- Spaces a track wheel's bearing from its frame wall, and gives the wheel's shaft seal a surface to run on.
- Datum: the outer face of the bearing's inner ring. The frame wall lies 12 mm from it.
- Stationary axle through the middle, 20.01 mm in diameter.
- The seal turns with the wheel. It suits a 28 mm shaft and covers 1 to 8 mm from the datum.
- An axle bolt clamps ring, collar and frame together with up to 25 kN.
- Oil inside, gritty water outside; neither may creep along the axle.
- Up to about 28 rpm.
- Four wheels with two each, 30 robots a year: 240.

Grit under a seal lip cuts a groove in a soft shaft. A separate hard ring keeps that wear off the axle and can be replaced with the seal. It is turned from 420 stainless tube, hardened, and plunge-ground to 28 mm for the lips.

Its length of 12 mm fills the space from bearing to frame, so the bolt clamps it solid. The bore is 20.1 mm and slides on by hand, which leaves a leak path along the axle. A recess at the bearing end, 23.1 mm across and 2.8 deep, takes a 20 × 2 O-ring. The room from axle to recess is 1.55 mm, a squeeze of 23 %, and the bearing's ring closes the recess.

That recess leaves the smallest clamped face: between the chamfers, 23.7 to 27.4 mm across, or 148 mm². At 25 kN it carries 170 MPa, which hardened 420 takes easily. The 0.3 mm chamfers only break the edges. They leave the ends 27.4 mm across, while the free lips of a 28 mm seal measure about 27 mm and would catch. So the seal is first slid on to the collar over a greased cone that widens from 25 to 28 mm, and both are then pushed into the wheel together.

CAD program (CadQuery, mm):

```python
"""Axle collar. The axle bolt clamps frame, collar and inner ring against the axle's shoulder. The lip seal runs on it, and an O-ring seals it to the axle.

z = 0 is the collar's middle: the bearing's ring, which is the brief's datum, lies at z = -6, and the frame wall at z = 6."""

import cadquery as cq

WHEEL_BEARING_Y = 33
WHEEL_BEARING_W = 14
FRAME_IN, FRAME_OUT, TRACK_PLATE_T, COVER_T = 104, 240, 12, 6
FRAME_GAP = FRAME_OUT - COVER_T - FRAME_IN - TRACK_PLATE_T
COLLAR_D, COLLAR_L = 28, FRAME_GAP / 2 - WHEEL_BEARING_Y - WHEEL_BEARING_W
COLLAR_BORE = 20.1
COLLAR_GLAND = (23.1, 2.8)

i, r, h, c, (gland, depth) = COLLAR_BORE / 2, COLLAR_D / 2, COLLAR_L / 2, 0.3, COLLAR_GLAND
collar = (
    cq.Workplane("XZ")
    .polyline([
        (gland / 2 + c, -h), (r - c, -h), (r, c - h), (r, h - c), (r - c, h),
        (i + c, h), (i, h - c), (i, depth - h), (gland / 2, depth - h), (gland / 2, c - h),
    ])
    .close()
    .revolve(360, (0, 0, 0), (0, 1, 0))
)

result = collar
```
